- Input shaft in a robot's wrist: takes the drive from a long tube and turns a small bevel gear. Distances are measured back from the wrist centre.
- Tube: mouth at 226.5. Inside it, an 18-tooth spline of module 1, 20°, in a 17.5 bore, from 15 to 36 mm behind the mouth. The two meet blind.
- Sealed ball bearing 20 x 27 x 4, its inner ring 22 across, at 218 to 222. It can take thrust toward the wrist centre.
- Bevel gear: bore 20, 6 mm keyway, from 46.5 to 21.5. It rests rearward on a bearing of its own.
- Between them the shaft runs inside a hollow shaft of 22.2 bore.
- Other parts begin 14 mm from the centre.
- 15 N m lasting, 33 N m peak, 2,800 rpm, reversing. 300 a year.

This is a slim shaft, 250 mm long, that must be held endways by the two parts it meets. A collar rests on the small bearing's ring and stops it moving forward. The front 1 mm of the collar is turned down to 22 mm, as wide as the inner ring: at 24 mm it would stand 1 mm past that ring all round, and could rub on the bearing's seal. The rest is 24 mm across, to stop the tube. A circlip in a 19 mm groove ahead of the bevel gear stops it moving back.

Between them it is 20 mm across, which leaves 1.1 mm to the hollow shaft round it. It ends 17 mm from the centre, clear of its neighbours.

The spline is hobbed on a stub. Its teeth lie 15 mm behind the shoulder, so the hob can run out over a part turned down to 15 mm. A 5 mm nose at the tip, 4 mm of it a cone, finds the tube. That 15 mm neck is the weakest place, at 50 MPa under 33 N m.

It is turned from quenched and tempered 42CrMo4, which can be hobbed as delivered and needs no hardening afterwards that could bend it. Only the bearing seat is ground.

The model, in CadQuery:

```python
"""Twist quill. z = 0 is the wrist centre and z runs forward, so distances back from the centre are negative here."""

import math
import cadquery as cq

SLIP = 0.04
K5 = 0.012
KEY_LENGTH = 20
KEY_WIDTH, KEY_HEIGHT, KEY_SUNK = 6, 6, 3.5


def polar(radius, angle):
    return radius * math.cos(math.radians(angle)), radius * math.sin(math.radians(angle))


B6004 = (20, 42, 12)
B6704 = (20, 27, 4)
SPLINE_BACKLASH = 0.02  # by so many modules each gear's teeth are thin; a mesh has twice that, which covers the pilots' play and the quench
HOB_RELIEF = 15
STUB_NOSE = 5
QUILL_BEARING_X, QUILL_COLLAR_X = -218, -226  # from the wrist's centre
TEETH = 18
STUB = 26  # length of a stub's teeth and nose
CIRCLIP_GROOVE = 19
CIRCLIP_SLOT = 1.3
MITRE_MODULE = 3
SMALL_MITRE = (18, 11)
SMALL_BORE = B6004[0]


def half_tooth(module, teeth, backlash, radius):
    """Half the angle that an involute tooth of 20 degrees takes up at that radius."""
    pitch = module * teeth / 2
    involute = lambda r: math.tan(a := math.acos(min(pitch * math.cos(math.radians(20)) / r, 1))) - a
    return math.degrees((math.pi * module / 4 - backlash / 2) / pitch + involute(pitch) - involute(radius))


def mitre_cone(teeth, face):
    """Cone distance at the heel and at the toe."""
    heel = MITRE_MODULE * teeth * math.sqrt(0.5)
    return heel, heel - face


QUILL_KEY = -34
COLLAR_FRONT_D, COLLAR_FRONT = 22, 1  # the front of the twist quill's collar is no wider than the small bearing's inner ring, and so clears the seal
INNER_BEARING_X = QUILL_BEARING_X - B6704[2]
heel, toe = mitre_cone(*SMALL_MITRE)
MITRE_FRONT = round((toe + 1.5 * MITRE_MODULE * toe / heel) * math.sqrt(0.5), 2)  # of a small mitre gear, from its apex
FRONT = -17

# the spline stub: a cone that finds the tube's mouth, the teeth, and the hob's relief
root_z = QUILL_COLLAR_X - HOB_RELIEF
end_z = root_z - STUB
d = SMALL_BORE - SLIP
steps = [
    (TEETH - 4, end_z, end_z + 1),
    (TEETH + 2, end_z + STUB_NOSE, root_z),
    (TEETH - 3, root_z, QUILL_COLLAR_X),
    (24, QUILL_COLLAR_X, INNER_BEARING_X - COLLAR_FRONT),
    (COLLAR_FRONT_D, INNER_BEARING_X - COLLAR_FRONT, INNER_BEARING_X),
    (B6704[0] + K5, INNER_BEARING_X, QUILL_BEARING_X),
    (d, QUILL_BEARING_X, -MITRE_FRONT),
    (CIRCLIP_GROOVE, -MITRE_FRONT, -MITRE_FRONT + CIRCLIP_SLOT),
    (d, -MITRE_FRONT + CIRCLIP_SLOT, FRONT),
]

# The (radius, z) corners, from low z to high, with both ends chamfered.
chamfer_by = 0.5
corners = [(size / 2, z) for size, *span in steps for z in span]
(r0, z0), (r1, z1) = corners[0], corners[-1]
profile = [
    (0, z0),
    (r0 - chamfer_by, z0),
    (r0, z0 + chamfer_by),
    *corners[1:-1],
    (r1, z1 - chamfer_by),
    (r1 - chamfer_by, z1),
    (0, z1),
]
shaft = cq.Workplane("XZ").polyline(profile).close().revolve(360, (0, 0, 0), (0, 1, 0))

# the gaps of the spline, in a stub that was turned to its tips
pitch = TEETH / 2
root, tip = pitch - 1.25, pitch + 1.2
foot = max(root, pitch * math.cos(math.radians(20)))
radii = [foot + (tip - foot) * k / 4 for k in range(5)]
half = [half_tooth(1, TEETH, SPLINE_BACKLASH, r) for r in radii]

gaps = (
    cq.Workplane("XY", origin=(0, 0, end_z))
    .circle((TEETH + 3) / 2)
    .moveTo(*polar(root, -half[0]))
)
for k in range(TEETH):
    angle = 360 * k / TEETH
    rising = [polar(r, angle - h) for r, h in zip(radii, half)]
    falling = [polar(r, angle + h) for r, h in zip(radii, half)][::-1]
    gaps = (
        gaps.lineTo(*rising[0])
        .spline(rising[1:], includeCurrent=True)
        .threePointArc(polar(tip, angle), falling[0])
        .spline(falling[1:], includeCurrent=True)
        .lineTo(*polar(root, angle + half[0]))
        .threePointArc(polar(root, angle + 180 / TEETH), polar(root, angle + 360 / TEETH - half[0]))
    )
gaps = gaps.close().extrude(root_z - end_z)

# the keyway, on the +x side
key_floor = cq.Plane(origin=(SMALL_BORE / 2 - KEY_SUNK, 0, QUILL_KEY), xDir=(0, 0, 1), normal=(1, 0, 0))
key_bar = cq.Workplane(key_floor).slot2D(KEY_LENGTH, KEY_WIDTH).extrude(KEY_HEIGHT)

result = shaft.cut(gaps).cut(key_bar)
```
